The lift gearmotor of a pallet shuttle stands on this part, which spreads its torque into a 3 mm steel floor. x counts from the shuttle's centreline, y forward from the front face of a cross member, heights from the floor.

- Gearbox foot: four M8 screws at x 234 and 264, y 25.6 and 165.6; its sole lies 9.5 high.
- The cross member is 4.8 thick and has a slot at x 370, 30.2 wide and 9.7 high from the floor.
- The gearbox axis runs along x at y 95.6. A chain joins it to a lift shaft at y 309.6 and pulls 3.2 kN; a second chain pulls the gearbox as hard the other way.
- Torque: 245 N m in every stroke, for a million strokes. The floor must not crack.
- Free floor: x 150 to 410, where the floor bends up, and y up to 345.
- Dry store, down to −30 °C.
- 400 a year.

The floor is the weak neighbour, so this part has to be stiff and end gently. It is cut by laser from 9.53 mm S235 plate, which matches the height of the gearbox's sole, and is welded down.

The torque pulls up on one pair of screws with 245 / 0.14 = 1.75 kN, or 0.88 kN each. M8 threads tapped through the full plate take that easily.

The plate is 192 × 326 mm. It starts at the cross member, where a 30 mm tab enters the slot and locates it for welding, and ends 16 mm beyond the lift shaft. The chain's pull between gearbox and shaft thus runs over thick plate and not over bare floor. The free inner corner has a 50 mm radius, so that the weld has no sharp end in the middle of the sheet; the other corners have 5. The outer edge stops 4 mm short of the floor's bend and leaves room for a small fillet.

The model, in FreeCAD:

```python
"""Lift pad, standing on the floor at z = 0.

Here y runs rearward from the shuttle's middle: the cross member's front face lies at y = -134.38, and forward is toward -y.
"""

import FreeCAD as App
import Part
from FreeCAD import Vector

T5 = 4.76
T10 = 9.53
MEMBER_YS = (-132, 8, 297)
TAB_W = 30
PAD_TAB_X = 370
LIFT_GEAR = dict(side=1, x=296, y=-230)
FOOT_L = 77
FOOT_SCREWS = (32, 62, 70)
PAD_EDGE = 406
PAD_MARGIN = 5
LIFT_PAD_Y, LIFT_PAD_R = -460, 50  # the lift's pad runs on under the front shaft and ends in a wide curve, which spares the floor at its weld


def slab(xs, ys, zs):
    return Part.makeBox(*(abs(b - a) for a, b in (xs, ys, zs)), Vector(min(xs), min(ys), min(zs)))


def span(size, middle=0):
    return middle - size / 2, middle + size / 2


def upright_edges(shape, corners):
    """The vertical edges of a shape that stand at corners (x, y)."""
    return [
        e for e in shape.Edges
        if any(all(abs(v.X - x) < 1e-4 and abs(v.Y - y) < 1e-4 for v in e.Vertexes) for x, y in corners)
    ]


def foot_screws(gear):
    """x and y of the four screws of a gearbox bracket."""
    return [(gear["side"] * (gear["x"] - back), gear["y"] + way * FOOT_SCREWS[2]) for back in FOOT_SCREWS[:2] for way in (-1, 1)]


gear = LIFT_GEAR
front = LIFT_PAD_Y
free_r = LIFT_PAD_R

inner, outer = (gear["side"] * x for x in (gear["x"] - FOOT_L - PAD_MARGIN, PAD_EDGE))
back = MEMBER_YS[0] - T5 / 2

pad = slab((inner, outer), (front, back), (0, T10))
pad = pad.makeFillet(5, upright_edges(pad, [(outer, front), (outer, back), (inner, back)]))
pad = pad.makeFillet(free_r, upright_edges(pad, [(inner, front)]))
pad = pad.fuse(slab(span(TAB_W, gear["side"] * PAD_TAB_X), (back, back + T5), (0, T10))).removeSplitter()
pad = pad.cut([Part.makeCylinder(8 / 2, T10 + 2, Vector(x, y, -1)) for x, y in foot_screws(gear)])

result = pad
Part.show(result)
```
